- Locks a prosthetic finger against opening, and is the wearer's release button.
- Datum: its 3 mm pivot pin, X to the fingertip, Y to the back of the hand. It sits in a 4.8 mm slot.
- Works on a 4.6 mm wide rack. With the finger straight, the rack teeth step by (−0.86, −0.46) mm, with faces 0.6 mm high, tilted 10° with the foot towards the wrist, and 0.2 mm root radii. Locked, the pawl stands turned 5.5° against the rack, nose towards the palm. First tooth tip at (8.5, −0.3); five teeth share the load.
- A 2.5 mm sprung ball behind the pivot, centred at (−5.8, 0), moves along X with 0.8 mm of stroke and 0.6 to 1.6 N. It must hold the pawl both in and out.
- Clicking lifts the pawl 11°; release lifts it at least 19°; 21° is free.
- Two horns press it back in from above, one on each side of the rack.
- Up to 6.0 kN, in compression. Wet, oiled.
- 450 a year.

Lock, cam and button are one piece of 420 stainless, milled and then hardened, because tooth faces see 6,000 / (5 × 4.6 × 0.4) = 650 MPa.

The body is 4.6 mm wide to run in the slot. Its tooth pitch is 0.025 mm shorter than the rack's, measured square to the faces, so that the teeth come to bear together as the parts give. The tips are topped by 0.12 mm to clear the rack's root radii.

Behind the pivot a cam peaks at 5.2 mm radius. It turns over at 17°: above the 11° of clicking, below the 19° of release. The steep flank drives the teeth in; the shallow one holds them out.

The button is a curved paddle, 10 mm wide and 1.8 mm thick. At the front it runs into two dogs that straddle the rack across a 5.8 mm notch, where the horns can push.

The model, in OpenSCAD:

```openscad
// Pawl.

$fn = 96;

EPS = 0.01;
PIN = 3;
RUN = 0.03;
PLAY = 0.2;  // across each fork
CHAMFER = 0.3;  // the lead-in at both ends of the pin hole
WIDE_CORNER = 1.6;  // left by a 3 mm cutter
SLOT_W = 4.8;
PAWL_TEETH = 5;
TOOTH_STEP = [-0.86, -0.46];
TOOTH_TILT = 10;
PAWL_W = SLOT_W - PLAY;
PAWL_NOSE = [8.5, -0.3];  // the first tooth's tip
NOSE_TURN = 5.5;  // how far the locked pawl stands turned against the rack
TOOTH_LEAD = 0.025;  // the pawl's pitch is so much shorter than the rack's: all its teeth bear as the links give under the hanging load
TOOTH_CUTTER = 1;
TOPPING = 0.12;  // the tips are topped to clear the roots
BROW = 0.2;  // the saw leaves a brow, which the tooth cutter takes off
BACK_CENTRE = [-14.9, -26.9];
BACK_R = 36;
PADDLE_T = 1.8;
FACET_LINE = [[BACK_R - 1.44, 6], [BACK_R + 0.4, PAWL_W / 2 - 1]];  // radius, half width
PADDLE_PLAN = [[-12, 5, 1.8], [-2.6, 5, 3], [1.8, PAWL_W / 2, 3], [4.6, PAWL_W / 2, 6], [9, 4, 4], [13, 4]];  // x, half width, radius
DOG_ANGLE = 45;  // where the dogs end, about the centre of the pawl's back
CAM_R = 5.2;
CAM_PEAK = 16;
CAM_FLANK = 35;  // the steep flank drives the pawl into the teeth
CAM_REST = 8;  // the shallow one holds it released
NOTCH_R = 6;  // slitting saw between the dogs
NOTCH_W = 5.8;

function polar(radius, angle) = radius * [cos(angle), sin(angle)];

function turned(v, angle) = [v.x * cos(angle) - v.y * sin(angle), v.x * sin(angle) + v.y * cos(angle)];

function arc(centre, radius, start, end, steps) =
    [for (i = [0:steps]) centre + polar(radius, start + (end - start) * i / steps)];

// The points that round the corner p between its neighbours a and b.
function rounded(a, p, b, radius) =
    let (
        u = (a - p) / norm(a - p),
        v = (b - p) / norm(b - p),
        half = acos(u * v) / 2,
        centre = p + (u + v) / norm(u + v) * radius / sin(half),
        first = p + u * radius / tan(half) - centre,
        start = atan2(first.y, first.x),
        sweep = (180 - 2 * half) * (cross(u, v) < 0 ? 1 : -1)
    )
    arc(centre, radius, start, start + sweep, 16);

function symmetric(half) = concat(half, [
    for (i = [len(half) - 1:-1:0])
        let (c = half[i])
        len(c) == 3 ? [c.x, -c.y, c.z] : [c.x, -c.y]
]);

// A polygon through [x, y] or [x, y, corner radius].
module outline(corners) {
    n = len(corners);
    polygon([
        for (i = [0:n - 1])
            let (
                a = corners[(i + n - 1) % n],
                p = corners[i],
                b = corners[(i + 1) % n]
            )
            each len(p) == 3
                ? rounded([a.x, a.y], [p.x, p.y], [b.x, b.y], p.z)
                : [p]
    ]);
}

// A reamed hole through a piece of that width, countersunk at both ends.
module pin_hole(d, width) {
    rotate_extrude()
        outline([
            [0, -width / 2 - 0.5],
            [d / 2 + CHAMFER + 0.5, -width / 2 - 0.5],
            [d / 2, -width / 2 + CHAMFER],
            [d / 2, width / 2 - CHAMFER],
            [d / 2 + CHAMFER + 0.5, width / 2 + 0.5],
            [0, width / 2 + 0.5]
        ]);
}

TOOTH_BACK = -turned(TOOTH_STEP, TOOTH_TILT).x;  // from a root to the crest behind it
PAWL_STEP = turned(TOOTH_STEP + polar(TOOTH_LEAD, -TOOTH_TILT), NOSE_TURN);

// X stands square to the teeth's faces
module nose_frame() {
    translate(PAWL_NOSE) rotate(NOSE_TURN - TOOTH_TILT) children();
}

// X runs along their tips
module tip_line() {
    translate(PAWL_NOSE) rotate(atan2(-PAWL_STEP.y, -PAWL_STEP.x)) children();
}

module paddle_profile() {
    middle = BACK_R - PADDLE_T / 2;
    rear = acos((PADDLE_PLAN[0].x + PADDLE_T / 2 + 0.05 - BACK_CENTRE.x) / middle);
    polygon(concat(
        arc(BACK_CENTRE, BACK_R, DOG_ANGLE, rear, 80),
        arc(BACK_CENTRE, BACK_R - PADDLE_T, rear, DOG_ANGLE, 80)
    ));
    for (a = [DOG_ANGLE, rear])
        translate(BACK_CENTRE) rotate(a) translate([middle, 0]) circle(d = PADDLE_T);
}

module pawl_profile() {
    peak = polar(CAM_R, 180 - CAM_PEAK);
    heel = PAWL_NOSE + PAWL_STEP * (PAWL_TEETH - 1);
    engaged = peak + polar(4, 270 - CAM_PEAK + CAM_FLANK);
    rest = 90 - CAM_PEAK - CAM_REST;
    released = peak + polar(5, rest);
    inside = [for (a = [56, 64]) BACK_CENTRE + polar(BACK_R - PADDLE_T / 2, a)];

    paddle_profile();
    outline(concat(
        [
            released,
            concat(peak, 0.3),
            concat(engaged, 2),
            [1.5, -2.8, 3],
            concat(heel + polar(1.5, 180 + NOSE_TURN - TOOTH_TILT), 4),
            heel,
            PAWL_NOSE
        ],
        inside
    ));

    // the corner between the cam and the paddle
    along = polar(1, rest);
    out = polar(1, rest + 90);
    reach = BACK_R - PADDLE_T - WIDE_CORNER;
    base = peak + out * WIDE_CORNER - BACK_CENTRE;
    rise = base * along;
    centre = BACK_CENTRE + base + along * (sqrt(rise * rise - base * base + reach * reach) - rise);
    difference() {
        polygon([
            centre,
            centre - out * (WIDE_CORNER + EPS),
            released,
            centre + (centre - BACK_CENTRE) / reach * (WIDE_CORNER + EPS)
        ]);
        translate(centre) circle(WIDE_CORNER);
    }
}

module tooth_cut() {
    rotate([90, 0, 0])
        linear_extrude(3)
            hull()
                for (y = [-PAWL_W / 2, PAWL_W / 2])
                    translate([0, y]) circle(d = TOOTH_CUTTER);
}

wide = PADDLE_PLAN[0].y;

difference() {
    union() {
        intersection() {
            linear_extrude(2 * (wide + 1), center = true) paddle_profile();
            rotate([90, 0, 0])
                linear_extrude(40, center = true) outline(symmetric(PADDLE_PLAN));
            translate(BACK_CENTRE)
                rotate_extrude(angle = 120, $fn = 360)
                    outline(symmetric(concat([[BACK_R - 3, wide + 1]], FACET_LINE)));
        }
        linear_extrude(PAWL_W, center = true) pawl_profile();
    }

    nose_frame()
        translate([BROW + NOTCH_R, 1])
            cylinder(r = NOTCH_R, h = NOTCH_W, center = true);
    tip_line()
        hull()
            for (x = [0, (1 - PAWL_TEETH) * norm(TOOTH_STEP)])
                translate([x, TOPPING - NOTCH_R])
                    cylinder(r = NOTCH_R, h = NOTCH_W, center = true);

    for (k = [0:PAWL_TEETH - 1])
        translate(PAWL_STEP * (k - 1))
            nose_frame()
                translate([TOOTH_CUTTER / 2 + TOOTH_LEAD - TOOTH_BACK, k == 0 ? 1 : 0])
                    tooth_cut();

    pin_hole(PIN + RUN, PAWL_W);
}
```
